Three wires, each 1.3 mm thick and lying side by side, leave a small servo's case through a notch of 5.6 × 3.0 mm in its 1.2 mm wall, and this piece must guide them there and keep a 20 N tug away from their solder joints. The notch is split along its width by the seam of two case halves, which close on the piece when the case is screwed together, and inside there are 2.6 mm from the wall's outer face to a circuit board. Outside, up to 7 mm is free before a mounting bracket ends. The wires are threaded through before they are soldered; damp air and some vibration come with the job, and 20,000 a year are wanted.

The closing seam can do part of the gripping if the piece is soft, so I mould it in nitrile rubber. Its neck is 5.6 mm wide like the notch but 3.4 mm high, and the case squeezes it by 0.4 mm. The slot inside is 4.0 × 1.4 mm, 0.1 mm larger than the three wires, so they thread easily and are gripped only once the case is shut. That friction alone misses the 20 N. Once the 0.1 mm of play is gone, 0.3 mm of squeeze is left on 2 mm of rubber, or 15%; at a modulus of about 5 MPa this presses 3.6 N onto each side of the wires over 4 × 1.2 mm, and with a friction of 0.7 it holds roughly 5 N. So I also have the wires glued into the inner 4 mm of the slot with cyanoacrylate, after threading and before the case is shut. I ask the lead's designer for wires insulated in PVC, as this glue hardly holds on silicone. It bridges only about 0.1 mm, which leaves out the grooves between the round wires; over the remaining 24 mm² or so the 20 N is about 0.8 MPa, and the outer part of the sleeve stays free to bend. How much the glued piece holds in the case, also after damp storage, has to be tested.

Behind the wall a flange of 7 × 4.4 mm, 0.9 mm thick, overlaps the notch by 0.7 mm all round and keeps the piece from being pulled out. Neck and flange together take 2.25 mm of the 2.6 mm inside.

Outside, a 6 mm sleeve tapers from 6.6 × 3.8 to 5.6 × 2.9 mm. It gets softer toward the tip, so the wires bend gradually. The slot flares by 0.3 mm at the tip, where they are fed in. A slide in the mould forms it.

The part in build123d (millimetres):

```python
"""Strain relief, of nitrile rubber. Along x from the case's outer face; the lower seam squeezes its neck onto the wires.

The PVC-insulated wires are glued into the inner 4 mm of the slot with cyanoacrylate, before the case is shut.
"""

from build123d import *

WALL = 1.2
SHELL_PLAY = 0.05
LEAD_IN = 0.3
WIRE_D = 1.3
BOOT_L, BOOT_ROOT, BOOT_TIP, BOOT_R = 6, (6.6, 3.8), (5.6, 2.9), 0.6
BOOT_NECK, BOOT_SQUEEZE, BOOT_FLANGE, BOOT_FLANGE_T = (5.6, 3), 0.4, (7, 4.4), 0.9
BOOT_PLAY = 0.1  # round the lead, until the seam squeezes the neck
BOOT_NECK_L = WALL + 3 * SHELL_PLAY


def lead_way():
    """The slot through the strain relief, with a funnel at the tip, where the lead is fed in."""
    w, h = 3 * WIRE_D + BOOT_PLAY, WIRE_D + BOOT_PLAY
    with BuildPart() as way:
        for x, flare in ((-BOOT_NECK_L - BOOT_FLANGE_T, 0), (BOOT_L - 2 * LEAD_IN, 0), (BOOT_L, LEAD_IN)):
            with BuildSketch(Plane.YZ.offset(x)):
                SlotOverall(w + flare, h + flare)
        loft(ruled=True)
    return way.part


with BuildPart() as boot:
    for x, size in ((0, BOOT_ROOT), (BOOT_L, BOOT_TIP)):
        with BuildSketch(Plane.YZ.offset(x)):
            RectangleRounded(*size, BOOT_R)
    loft()
    with BuildSketch(Plane.YZ):
        Rectangle(BOOT_NECK[0], BOOT_NECK[1] + BOOT_SQUEEZE)
    extrude(amount=-BOOT_NECK_L)
    with BuildSketch(Plane.YZ.offset(-BOOT_NECK_L)):
        RectangleRounded(*BOOT_FLANGE, BOOT_R)
    extrude(amount=-BOOT_FLANGE_T)
    add(lead_way(), mode=Mode.SUBTRACT)

result = boot.part
```
